A 42 mm gearmotor drives a rover's wheel by 04C roller chain (6.35 mm pitch), and this is its 10-tooth driving sprocket. The chain pulls with up to 413 N, but the gearbox shaft may bear only 80 N sideways, so the sprocket runs in two bearings of its own, 15 x 24 x 5 mm. From the gearbox's mounting face they lie at 5 to 10 mm and 30.6 to 35.6 mm, with the chain's middle at 25.1. Both are pressed on first, and the set is then pushed from the gearbox's side into a bore of 24 mm. The shaft is 8 mm across and ends at 22 mm; its last 12 mm have a flat, 7 mm across. A circlip, 14 mm wide, reaches to 3.6 mm. Torque is 4.2 N m in both directions. The chain's connecting link has its clip on the gearbox's side. Forty a year.

The shaft must turn the sprocket without carrying it, so I make a hollow pinion with a journal at each end. It is C45, with bore, journals and tooth blank turned in one chucking and the teeth milled after. It is 30.6 mm long and starts 1.4 mm clear of the shaft's circlip.

The nearer bearing takes 413 × 17.6/25.6 = 284 N. The tooth tips measure 23 mm, so they pass the 24 mm bore.

Beside the teeth the body narrows to 12.5 mm. The chain's plates dip to a radius of 6.8 mm on so small a sprocket, and would foul the 17 mm body. The neck is longer on the gearbox's side, for the link's clip.

An M5 set screw in the 17 mm part presses on the shaft's flat, 14.1 mm from the gearbox. It alone carries 4.2 N m both ways, so it must be tightened well and tested for endurance. The teeth's sides are relieved to lead the chain in.

The part in FreeCAD (millimetres):

```python
"""Motor sprocket. A hollow pinion with a journal at each end, so that the gearbox's shaft only turns it. The teeth are centred on z = 0."""

import math
import FreeCAD as App
import Part
from FreeCAD import Vector

PLATE = 3
TUB_X = 175
SIDE_IN = TUB_X - PLATE
SEAT_GRIP = 0.01
PILOT_L = 7
LIP_T = 1.5
BEARING_Z = LIP_T - PILOT_L  # seat of the wheel axle's bearing, not of the sprocket's own two, from the flange of its housing
COLLAR_L = 10
LEAD_IN = 0.5
PITCH = 6.35
ROLLER = 3.3
SMALL_TEETH = 10
TOOTH_W = 2.8
ROLLER_SEAT, TOOTH_FLANK, TOOTH_TIP = ROLLER / 2 + 0.06, 32, 1.2
TOOTH_RELIEF = (0.8, 2.5)  # ISO 606 side relief, which leads the plates in: at the tip, and down the tooth
CHAIN_X = TUB_X + BEARING_Z - COLLAR_L - TOOTH_W / 2
MOTOR_X = 133
MOTOR_PILOT_H = 2
MOTOR_SHAFT = 8
MOUNT_L = SIDE_IN - MOTOR_X
PINION_BEARING, PINION_GAP = (15, 17.9, 22, 24, 5), 3  # 6802-2RS, and its room to the gearbox's pilot
JOURNAL_D, JOURNAL_L = PINION_BEARING[0], PINION_BEARING[-1]
JOURNALS = (MOTOR_X + MOTOR_PILOT_H + PINION_GAP - CHAIN_X, 5.5)  # where each begins, from the teeth's middle
SMALL_HUB_D, SMALL_SCREW, SMALL_SCREW_Z = 17, 5, -11
SMALL_NECK = (12.5, -7, 4.5)  # diameter, from, to: it clears the chain's plates and, on the gearbox's side, the connecting link's clip


def pitch_radius(teeth):
    return PITCH / 2 / math.sin(math.pi / teeth)


def toothed_disc(teeth, first_gap):
    r, flank = pitch_radius(teeth), math.radians(TOOTH_FLANK)
    heel = (r - ROLLER_SEAT * math.sin(flank), ROLLER_SEAT * math.cos(flank))
    toe = (heel[0] + ROLLER * math.cos(flank), heel[1] + ROLLER * math.sin(flank))
    z = -TOOTH_W
    arc = Part.Arc(Vector(heel[0], heel[1], z), Vector(r - ROLLER_SEAT, 0, z), Vector(heel[0], -heel[1], z)).toShape()
    sides = Part.makePolygon([Vector(heel[0], -heel[1], z), Vector(toe[0], -toe[1], z),
                              Vector(toe[0], toe[1], z), Vector(heel[0], heel[1], z)])
    gap = Part.Face(Part.Wire([arc] + sides.Edges)).extrude(Vector(0, 0, 2 * TOOTH_W))
    disc = Part.makeCylinder(r + TOOTH_TIP, TOOTH_W, Vector(0, 0, -TOOTH_W / 2))
    return disc.cut([gap.rotated(Vector(0, 0, 0), Vector(0, 0, 1), first_gap + i * 360 / teeth) for i in range(teeth)])


def side_relief(teeth):
    """What is turned off both sides of the teeth."""
    tip, flank = pitch_radius(teeth) + TOOTH_TIP, TOOTH_W / 2
    rings = []
    for side in (1, -1):
        a = Vector(tip - TOOTH_RELIEF[1], 0, side * flank)
        b = Vector(tip, 0, side * (flank - TOOTH_RELIEF[0]))
        c = Vector(tip + 1, 0, side * flank)
        profile = Part.Face(Part.makePolygon([a, b, c, a]))
        rings.append(profile.revolve(Vector(0, 0, 0), Vector(0, 0, 1), 360))
    return rings


neck_d, neck_from, neck_to = SMALL_NECK
start, stop = JOURNALS[0], JOURNALS[1] + JOURNAL_L
steps = ((JOURNAL_D + SEAT_GRIP, start, start + JOURNAL_L), (SMALL_HUB_D, start + JOURNAL_L, neck_from), (neck_d, neck_from, neck_to),
         (SMALL_HUB_D, neck_to, JOURNALS[1]), (JOURNAL_D + SEAT_GRIP, JOURNALS[1], stop))
teeth = toothed_disc(SMALL_TEETH, 90).cut(side_relief(SMALL_TEETH))
pinion = teeth.multiFuse([Part.makeCylinder(d / 2, high - low, Vector(0, 0, low)) for d, low, high in steps]).removeSplitter()
pinion = pinion.cut(Part.makeCylinder(MOTOR_SHAFT / 2, 2 * MOUNT_L, Vector(0, 0, -MOUNT_L)))
ends = [e for e in pinion.Edges if min(abs(e.CenterOfMass.z - start), abs(e.CenterOfMass.z - stop)) < 1e-4]
pinion = pinion.makeChamfer(LEAD_IN, ends)
pinion = pinion.cut(Part.makeCylinder(SMALL_SCREW / 2, SMALL_HUB_D, Vector(0, 0, SMALL_SCREW_Z), Vector(1, 0, 0)))  # M5, over the shaft's flat

result = pinion
Part.show(result)
```
